Design the body that carries one disk drive into a storage bay.

Datum: middle of a 3.5-inch drive's connector end, on the body's underside; x forward, y toward the hinge.

- Drives: SFF-8301 centred, or SFF-8201 with its connector end at x 0 too and one edge at y −50.8. Flush countersunk screws from below.
- Guides: 112.6 mm wide, 21 high, up to x 135.
- Lever: 29 high, face at x 166, lip at y −31.5, finger room to y −55. Its sides reach back to x 160.3, deepening from y −18.5 to x 154.2 at y −23.5. Its 22.6 mm hub turns 50° on a 3 mm pin (ends 4.5 x 0.8) at x 156.5, y 47.5, loading it with 215 N.
- Open: its toe, reaching 11.3 mm, needs a stop for 190 N.
- Shut: it rests at x 161.5, y −16.7. A 14 mm high leaf hooks a square barb at x 149.9, crest y −25.5, and may bend 1.2 mm toward the hinge. The leaf's trigger, no higher, lies at x 153.9 to 155.5 and reaches y −32.

Front 35% open; V-0; 60 °C; 200,000 a year.

Rails, floor, hinge ears and catch all have to hold position to each other, so I make them one PC-ABS V-0 moulding. It opens square to the floor; slides core the front and the outward-facing rail channels.

The 2.2 mm floor takes countersinks 1.55 mm deep. The 2.5-inch pattern has three holes, because the fourth would lie 5 mm from a 3.5-inch hole.

The ears are 3 mm thick and leave 0.15 mm above and below the hub. Sinking the pin's ends 0.9 mm leaves 2.15 mm of bearing: 108 N / (3 x 2.15) = 17 MPa. Between the ears a slanted face stops the open toe, with a filled corner behind it.

A tongue stops the shut lever. The latch window has a 30° side that bends the leaf and ends in the edge that the barb hooks. Its far side, 2.3 mm away, limits the leaf's bend. Eight windows of 8 x 22 mm open 42% of the front.

The model, in CadQuery:

```python
"""Tray. Here x runs rearward, against the brief's: the connector end is at 0 and the front at negative x."""

import cadquery as cq
from math import radians, tan

BIG_WIDTH, BIG_ACROSS, BIG_ROWS = 101.6, 95.25, (-41.28, -85.73, -117.48)  # SFF-8301, 6-32 UNC
SMALL_EDGE, SMALL_ACROSS, SMALL_ROWS = 4.07, 61.72, (-14, -90.6)  # SFF-8201, M3
SMALL_NEAR = -BIG_WIDTH / 2 + SMALL_EDGE
BIG_HOLES = [(x, side * BIG_ACROSS / 2) for x in BIG_ROWS for side in (1, -1)]
SMALL_HOLES = [(SMALL_ROWS[0], SMALL_NEAR), *((x, SMALL_NEAR + SMALL_ACROSS) for x in SMALL_ROWS)]
BIG_HOLE, SMALL_HOLE = 4, 3.5
BIG_SINK, SMALL_SINK = 7.1, 6.6  # countersinks underneath
WALL, RIB, EDGE_R, PLAY = 2.2, 1.3, 0.5, 0.2
DRAFT = 1
FINE_DRAFT = 0.6
REAR, FLARE_FROM, FLARE_TO = -5.5, 43.5, 49.5
WINDOW_X, WINDOW_OUT, WINDOW_IN, WINDOW_R = -89.5, 40.7, 4.3, 5
LARGE_NOSE, LARGE_END, LARGE_BEVEL = 17, 54.5, 13
MIDDLE_TIP, MIDDLE_FLAT, MIDDLE_HALF = 24, 13.5, 10.5
SIDE_IN, SIDE_TOP, SIDE_BASE, SIDE_R = 26, 7, 21.5, 2
SLOT_X, SLOT_WIDTH, SLOT_BRIDGE, SLOT_R = -21.5, 13, 11, 3
HEIGHT, FACE, BACK = 29, -166, -150
WALL_FRONT, SHOULDER = BACK - WALL, BACK + EDGE_R
PIVOT_X, PIVOT_Y, EAR_R, EAR_CORNER, EAR_SLANT = -156.5, 47.5, 3.5, 5, 40
EAR_FROM, EAR_RAMP, CORNER = 44, 4, 2.5  # the flanges thicken into the ears, and a filled corner backs the toe's stop
BLOCK_END, BLOCK_EDGE, BLOCK_SLANT, BLOCK_R = -58, -32.5, 16, 1
NOTCH_X, NOTCH_FROM, NOTCH_TO = -153.8, -17.5, -23
TONGUE_X, TONGUE_Y, TONGUE_H, TONGUE_LEAD = -161.5, -16.7, 26.2, 1
VENT_W, VENT_H, VENT_R, VENT_PITCH = 8, 22, 1.5, 10
CELLS = 6
GRILLE_Y, WELL_Y = 14, -41  # their middles
RAIL_IN, RAIL_OUT, RAIL_H = BIG_WIDTH / 2 + 0.3, 56, 19.5
HUMP, HUMP_RAMP, HUMP_R, HUMPS = 1.2, 9, 30, ((-115, -102), (-56, -28))
TIP, TIP_H, TIP_LEAD, TIP_TAPER, GUSSET_TOP, GUSSET_FOOT = 0.5, 14, 14, 1.3, -148.5, -140
WEB, CHANNEL_R = RAIL_IN + WALL, 1.5
CHANNEL_FROM, CHANNEL_TO, CHANNEL_RIBS = -145.5, TIP - RIB, (-107, -75, -42)  # hollow outer sides
OPENING = 50
LENGTH = 79
BEAM_H = 22.6
END_PLAY = 0.15
HUB_R = 3.9
TOE_REACH = 11.3
TOE_BACK = 0.5
TOE_ROOT = 1.4
STOP_RELIEF = 0.2  # the open lever bears on the toe's tip, its longest arm
LEAF_Y = -72
LEAF_ROOT = 1.2
LEAF_END = 0.95
LEAF_H = 14
BARB = 1.1
OVERLAP = 0.9
CATCH_LEAD, LATCH_ROOM, LATCH_H = 30, 2.3, LEAF_H + 2  # the window's far side stops the leaf at the end of its swing
HORN_X, HORN_Y, HORN_W, HORN_H = -157, -27, 1.5, 3
BARB_Y = LEAF_Y + (LEAF_ROOT - LEAF_END) / 2
NOSE_Y = PIVOT_Y + BARB_Y - BARB + OVERLAP
PIN_HEAD_D = 4.5
PIN_HEAD_H = 0.8
PIN_D = 3
PIN_SEAT = PIN_D + PLAY / 2
PIN_SINK_D = PIN_HEAD_D + PLAY
PIN_SINK = PIN_HEAD_H + PLAY / 2


def slope(angle):
    return tan(radians(angle))


def outline(points, radius=0):
    """A polygon with rounded corners; a third number is that corner's own radius."""
    sketch = cq.Sketch().polygon([p[:2] for p in (*points, points[0])])
    for x, y, *own in points:
        if r := (own or [radius])[0]:
            sketch = sketch.reset().vertices(cq.selectors.NearestToPointSelector((x, y, 0))).fillet(r)
    return sketch.reset()


def between(x0, x1, y0, y1):
    return [(x0, y0), (x1, y0), (x1, y1), (x0, y1), (x0, y0)]


def flared(sketch, plane, depth, angle):
    """A sketch extruded from a plane, with sides that lean outward by the angle."""
    solids = []
    for face in sketch:
        near = face.outerWire()
        far = near.offset2D(depth * slope(angle), "intersection")[0].moved(cq.Location((0, 0, depth)))
        solids.append(cq.Solid.makeLoft([near, far]).moved(plane.location))
    return cq.Workplane(plane).newObject(solids)


def drafted(plan, height, root, angle):
    """A plan outline, extruded about the front's mid height: so high at x = root, and drafted to be lower toward +x."""
    side_view = (
        cq.Workplane("XZ")
        .polyline([(root + x, HEIGHT / 2 + side * (height / 2 - x * slope(angle))) for x, side in ((-20, 1), (20, 1), (20, -1), (-20, -1))])
        .close()
        .extrude(2 * LENGTH, both=True)
    )
    return cq.Workplane("XY").placeSketch(plan).extrude(HEIGHT).intersect(side_view)


def rail_top():
    """The rail's top from the front to its tip: a gusset, two humps that bear in the guide, and a lead-in."""
    (a, b), (c, d) = HUMPS
    high = RAIL_H + HUMP
    return [(SHOULDER, HEIGHT), (GUSSET_FOOT, RAIL_H), (a - HUMP_RAMP, RAIL_H), (a, high), (b, high), (b + HUMP_RAMP, RAIL_H),
            (c - HUMP_RAMP, RAIL_H), (c, high), (d, high), (TIP, TIP_H)]


def rail_side():
    gusset, foot, *humps, tip = rail_top()
    return outline([(SHOULDER, 0), gusset, (GUSSET_TOP, HEIGHT), (*foot, 4), *((*p, HUMP_R) for p in humps), (*tip, 3), (TIP, 0)])


def rail(channel_from):
    """The far rail: a ribbed channel that opens outward, with a tapered tip."""
    outside = cq.Plane.named("XZ", (0, RAIL_OUT, 0))
    pockets = (
        outline([(SHOULDER, WALL), *((x, z - WALL) for x, z in rail_top()), (TIP, WALL)])
        .polygon(between(channel_from, CHANNEL_TO, 0, HEIGHT), mode="i")
        .push([(x, 0) for x in CHANNEL_RIBS])
        .rect(RIB, 2 * HEIGHT, mode="s")
        .reset()
        .vertices()
        .fillet(CHANNEL_R)
        .reset()
    )
    lead = (
        cq.Workplane("XY")
        .polyline([(TIP - TIP_LEAD, RAIL_OUT), (TIP, RAIL_OUT - TIP_TAPER), (TIP, RAIL_OUT)])
        .close()
        .extrude(HEIGHT)
    )
    return (
        cq.Workplane(outside)
        .placeSketch(rail_side())
        .extrude(RAIL_OUT - RAIL_IN + EDGE_R)
        .cut(flared(pockets, outside, RAIL_OUT - WEB, -DRAFT))
        .cut(lead)
    )


def drive_room():
    """The room between the rails, above the floor and behind the front wall."""
    return (
        cq.Workplane("XY", origin=(0, 0, WALL + HEIGHT))
        .polyline([(BACK, -RAIL_IN), (TIP + HEIGHT, -RAIL_IN), (TIP + HEIGHT, RAIL_IN), (BACK + CORNER, RAIL_IN), (BACK, RAIL_IN - CORNER)])
        .close()
        .offset2D(HEIGHT * slope(DRAFT), "intersection")
        .extrude(-HEIGHT, taper=DRAFT)
        .faces("<Z")
        .edges()
        .fillet(EDGE_R)
    )


def front_hollow():
    # A finger well in the end block, a channel for the lever, and between the ears a slanted end on which the open toe stops
    pivot = cq.Location((PIVOT_X, PIVOT_Y, 0)) * cq.Location((0, 0, 0), (0, 0, 1), -OPENING)
    (x0, y0), (x1, y1) = ((pivot * cq.Location((x, y, 0))).toTuple()[0][:2]
                          for x, y in ((TOE_ROOT + STOP_RELIEF, HUB_R), (TOE_BACK, TOE_REACH)))
    well_end, side, step = BLOCK_END + WALL, RAIL_OUT + 1, WALL + EAR_RAMP * slope(20)
    half = [(WALL, well_end, 1), (WALL, EAR_FROM - EAR_RAMP), (step, EAR_FROM)]
    well = outline(half + [(HEIGHT - z, y, *r) for z, y, *r in reversed(half)])
    ears = outline([(WALL_FRONT, EAR_FROM - EAR_RAMP), (WALL_FRONT, y0 + (WALL_FRONT - x0) * (y1 - y0) / (x1 - x0)), (x1, y1, 1), (x1, side),
                    (FACE, side), (FACE, EAR_FROM - EAR_RAMP)])
    return (
        flared(well, cq.Plane.named("ZY", (WALL_FRONT, 0, 0)), WALL_FRONT - FACE, DRAFT)
        .faces(">X")
        .edges()
        .fillet(EDGE_R)
        .union(drafted(ears, BEAM_H + 2 * END_PLAY, PIVOT_X, FINE_DRAFT))
    )


def floor_windows():
    """The windows as seen from below."""
    large = [(LARGE_END, WINDOW_IN), (LARGE_END, WINDOW_OUT), (LARGE_NOSE + LARGE_BEVEL, WINDOW_OUT), (LARGE_NOSE, WINDOW_OUT - LARGE_BEVEL),
             (LARGE_NOSE, WINDOW_IN + LARGE_BEVEL), (LARGE_NOSE + LARGE_BEVEL, WINDOW_IN)]
    web = []
    for side in (1, -1):
        for end in (1, -1):
            web.append(outline([(end * x, side * y) for x, y in large], WINDOW_R))
        web.append(outline([(-SIDE_BASE, side * WINDOW_OUT), (-SIDE_TOP, side * SIDE_IN, WINDOW_R),
                            (SIDE_TOP, side * SIDE_IN, WINDOW_R), (SIDE_BASE, side * WINDOW_OUT)], SIDE_R))
    web.append(outline([(-MIDDLE_TIP, 0), (-MIDDLE_FLAT, -MIDDLE_HALF), (MIDDLE_FLAT, -MIDDLE_HALF),
                        (MIDDLE_TIP, 0), (MIDDLE_FLAT, MIDDLE_HALF), (-MIDDLE_FLAT, MIDDLE_HALF)], WINDOW_R))
    slots = (
        cq.Sketch()
        .push([(SLOT_X, 0)])
        .rect(SLOT_WIDTH, 2 * WINDOW_OUT)
        .reset()
        .push([(SLOT_X, -SMALL_NEAR - SMALL_ACROSS)])
        .rect(SLOT_WIDTH, SLOT_BRIDGE, mode="s")
        .reset()
        .vertices()
        .fillet(SLOT_R)
        .reset()
    )
    return [slots, *(window.moved(cq.Location((WINDOW_X, 0, 0))) for window in web)]


# Rails, and the floor, which flares into their tips
tray = rail(SHOULDER).mirror("XZ").union(rail(CHANNEL_FROM))
filled_corner = rail_side().polygon(between(BACK, BACK + 2 * CORNER, 0, HEIGHT), mode="i")
tray = tray.union(cq.Workplane("XZ", origin=(0, RAIL_IN, 0)).placeSketch(filled_corner).extrude(2 * CORNER))
half = [(REAR, FLARE_FROM, 2), (TIP, FLARE_TO, 1), (TIP, RAIL_IN), (SHOULDER, RAIL_IN)]
floor = outline(half + [(x, -y, *r) for x, y, *r in reversed(half)])
tray = tray.union(cq.Workplane("XY").placeSketch(floor).extrude(WALL))

# Front: hinge ear, recess for the lever, notch and end block
edge, ear = PIVOT_X - EAR_R, PIVOT_Y + EAR_R * slope(EAR_SLANT / 2)
front = outline([(SHOULDER, RAIL_OUT), (edge + (RAIL_OUT - ear) * slope(EAR_SLANT), RAIL_OUT, EAR_CORNER), (edge, ear, EAR_R),
                 (edge, NOTCH_FROM, 1), (NOTCH_X, NOTCH_TO, 1), (NOTCH_X, BLOCK_EDGE + (NOTCH_X - FACE) * slope(BLOCK_SLANT)),
                 (FACE, BLOCK_EDGE, EDGE_R), (FACE, BLOCK_END, EDGE_R), (SHOULDER, BLOCK_END)])
rounded = (
    cq.Workplane("YZ", origin=(FACE, 0, HEIGHT / 2))
    .rect(-2 * BLOCK_END, HEIGHT)
    .extrude(SHOULDER - FACE)
    .edges("|X")
    .fillet(BLOCK_R)
)
tray = tray.union(cq.Workplane("XY").placeSketch(front).extrude(HEIGHT).intersect(rounded))
tray = tray.cut(drive_room())
tray = tray.edges(cq.selectors.NearestToPointSelector((BACK, 0, HEIGHT))).fillet(EDGE_R)
tray = tray.cut(front_hollow())
vents = (
    cq.Sketch()
    .push([(y + (i - (count - 1) / 2) * VENT_PITCH, HEIGHT / 2) for y, count in ((GRILLE_Y, CELLS), (WELL_Y, 2)) for i in range(count)])
    .rect(VENT_W, VENT_H)
    .reset()
    .vertices()
    .fillet(VENT_R)
    .reset()
)
tray = tray.cut(cq.Workplane("YZ", origin=(WALL_FRONT, 0, 0)).placeSketch(vents).extrude(SHOULDER - WALL_FRONT, taper=DRAFT))

# Tongue: it leads in between the lever's side ribs, and stops it when shut
tongue = (
    cq.Workplane("ZY", origin=(WALL_FRONT, TONGUE_Y, HEIGHT / 2))
    .rect(TONGUE_H, RIB)
    .extrude(WALL_FRONT - TONGUE_X, taper=FINE_DRAFT)
    .faces("<X")
    .edges("<Z or >Z")
    .chamfer(TONGUE_LEAD)
)
tray = tray.union(tongue)

# Catch: a window whose side slopes to the barb's edge, and two horns that the trigger runs between
nose, ramp = BACK - EDGE_R, NOSE_Y - (WALL - EDGE_R) * slope(CATCH_LEAD)
catch = outline([(WALL_FRONT, ramp), (nose, NOSE_Y), (SHOULDER, NOSE_Y), (SHOULDER, NOSE_Y + LATCH_ROOM),
                 (WALL_FRONT, NOSE_Y + LATCH_ROOM + PLAY)])
tray = tray.cut(drafted(catch, LATCH_H, BACK, DRAFT))
horns = (
    cq.Sketch()
    .push([(side * (LATCH_H + HORN_H) / 2, 0) for side in (1, -1)])
    .rect(HORN_H, HORN_W)
    .reset()
    .vertices()
    .fillet(EDGE_R)
    .reset()
)
tray = tray.union(
    cq.Workplane("ZY", origin=(WALL_FRONT, HORN_Y, HEIGHT / 2)).placeSketch(horns).extrude(WALL_FRONT - HORN_X, taper=DRAFT)
)

# Windows, drive holes and the pin's seat
windows = (
    cq.Workplane(cq.Plane(origin=(0, 0, WALL), xDir=(1, 0, 0), normal=(0, 0, -1)))
    .placeSketch(*floor_windows())
    .extrude(2 * WALL, taper=DRAFT)
)
tray = tray.cut(windows)
below = cq.Workplane(cq.Plane(origin=(0, 0, 0), xDir=(1, 0, 0), normal=(0, 0, -1)))  # its y runs toward -y
for holes, d, sink in ((BIG_HOLES, BIG_HOLE, BIG_SINK), (SMALL_HOLES, SMALL_HOLE, SMALL_SINK)):
    tray = tray.copyWorkplane(below).pushPoints([(x, -y) for x, y in holes]).cskHole(d, sink, 90)
for seat, y in ((cq.Workplane("XY", origin=(0, 0, HEIGHT)), PIVOT_Y), (below, -PIVOT_Y)):
    tray = tray.copyWorkplane(seat).pushPoints([(PIVOT_X, y)]).cboreHole(PIN_SEAT, PIN_SINK_D, PIN_SINK, HEIGHT / 2)

result = tray
```
